- Lower shell of a small round housing for a satellite receiver and compass, on a mast above a camera aircraft.
- Datum: centre of the underside, z up, mm.
- Upper shell: meets this one at z = 4.4, where both are 47.5 across.
- Circuit board: 41 across, 1 thick, top face level with that seam. A notch in its edge toward −y, 9 wide and 2.5 deep, clears the lead grommet. Its parts hang 1.9 below it.
- Four 2.2 tapping screws go up through shell and board into the upper shell, on a 33 circle at 45°, 135°, 225° and 315°. Heads: 4.2 across, 1.8 high, not to stand below the underside.
- Lead grommet: at the rim toward −y, centred on the seam, half in each shell. Its neck is 4.6 across and 3 long, between wider collars. The inner collar is 5.4 across and 0.8 thick.
- A foam pad, 22 across, sticks to the middle of the underside.
- Must pass radio signals and contain no metal.
- Sun, dust, dry weather. 100 yearly.

At 100 a year a mould would not pay, and the shell has bosses, recesses and half a cable port in a height of 4.4 mm. It is printed in PA12, which is tough and lets radio signals through.

The wall is 1.2 mm. A flat floor 36 mm across gives the foam pad its seat, then curves up to the rim.

Four bosses, 6.6 mm across, end at z = 3.4 and carry the board with its top at the seam. Between floor and board there is 2.2 mm for parts that need 1.9.

Each screw has a 2.5 mm hole and a recess 4.6 mm wide and 2.3 mm deep. The head sits 0.5 mm inside the underside, on 1.1 mm of plastic.

At the port the thin rim would give the grommet little to grip. A swelling 7.6 mm across fills the curve there and leaves 1.5 mm around the 4.6 mm neck. The port is cut 3 mm in from the rim, the whole length of the neck; a cut of 2.4 mm would leave a ridge up to 0.45 mm high under it. A recess 5.6 mm across follows to 4 mm from the rim, as the inner collar would otherwise run 0.36 mm into the curve; 1 mm of plastic stays below that.

The model, in build123d:

```python
"""Puck bottom."""

from math import cos, radians, sin
from build123d import *

TAPPING_CLEAR = 2.5
PUCK_D, PUCK_H, PUCK_SEAM, PUCK_WALL = 47.5, 11, 4.4, 1.2
PUCK_FLOOR_D, PUCK_CROWN_D = 36, 26
PUCK_BOARD_T = 1
PUCK_SCREW_CIRCLE = 33
PUCK_BOSS_D = 5
PUCK_SCREW_Z = 2.3
PUCK_NECK_D, PUCK_NECK_L = 4.6, 3
PUCK_RECESS_D, PUCK_RECESS_END = 5.6, 4  # for the grommet's inner collar; the end is measured from the rim
PUCK_SPOUT_D, PUCK_SPOUT_L = 7.6, 8
UP = (Align.CENTER, Align.CENTER, Align.MIN)


def polar(radius, angle):
    return radius * cos(radians(angle)), radius * sin(radians(angle))


PUCK_SCREWS = [polar(PUCK_SCREW_CIRCLE / 2, a) for a in (45, 135, 225, 315)]


def puck_section(inset, upper):
    """Half of the puck above or below its seam; inset gives the room inside."""
    rim = PUCK_D / 2 - inset
    with BuildSketch(Plane.XZ) as section:
        with BuildLine():
            if upper:
                top, shoulder = PUCK_H - inset, (rim - 2.2 + 0.5 * inset, PUCK_SEAM + 3.6 - 0.8 * inset)
                Polyline((rim, PUCK_SEAM), (0, PUCK_SEAM), (0, top), (PUCK_CROWN_D / 2, top))
                crown = TangentArc((PUCK_CROWN_D / 2, top), shoulder, tangent=(1, 0))
                TangentArc(shoulder, (rim, PUCK_SEAM), tangent=crown % 1)
            else:
                Polyline((rim, PUCK_SEAM), (0, PUCK_SEAM), (0, inset), (PUCK_FLOOR_D / 2, inset))
                TangentArc((PUCK_FLOOR_D / 2, inset), (rim, PUCK_SEAM), tangent=(1, 0))
        make_face()
    return section.sketch


def puck_port(d, depth):
    """A circle about the grommet's axis, at a depth in from the rim."""
    with BuildSketch(Plane.XZ.offset(PUCK_D / 2 - depth)) as port:
        with Locations((0, PUCK_SEAM)):
            Circle(d / 2)
    return port.sketch


def puck_spout(upper):
    """Half of the swelling at the rim that holds the grommet."""
    with BuildPart() as spout:
        with BuildSketch(Plane.XZ.offset(PUCK_D / 2)):
            with Locations((0, PUCK_SEAM)):
                Circle(PUCK_SPOUT_D / 2)
                Rectangle(PUCK_SPOUT_D, PUCK_SPOUT_D, align=(Align.CENTER, Align.MIN if upper else Align.MAX), mode=Mode.INTERSECT)
        extrude(amount=-PUCK_SPOUT_L)
        revolve(puck_section(PUCK_WALL, upper), Axis.Z, mode=Mode.SUBTRACT)
    return spout.part


with BuildPart() as shell:
    revolve(puck_section(0, False), Axis.Z)
    revolve(puck_section(PUCK_WALL, False), Axis.Z, mode=Mode.SUBTRACT)
    add(puck_spout(False))
    with Locations([(x, y, 0.8) for x, y in PUCK_SCREWS]):
        Cylinder(PUCK_BOSS_D / 2 + 0.8, PUCK_SEAM - PUCK_BOARD_T - 0.8, align=UP)
    with Locations(PUCK_SCREWS):
        Cylinder(4.6 / 2, PUCK_SCREW_Z, align=UP, mode=Mode.SUBTRACT)
        Hole(TAPPING_CLEAR / 2)
    extrude(puck_port(PUCK_NECK_D, PUCK_NECK_L), amount=4, mode=Mode.SUBTRACT)
    extrude(puck_port(PUCK_RECESS_D, PUCK_RECESS_END), amount=PUCK_RECESS_END - PUCK_NECK_L, mode=Mode.SUBTRACT)

result = shell.part
```
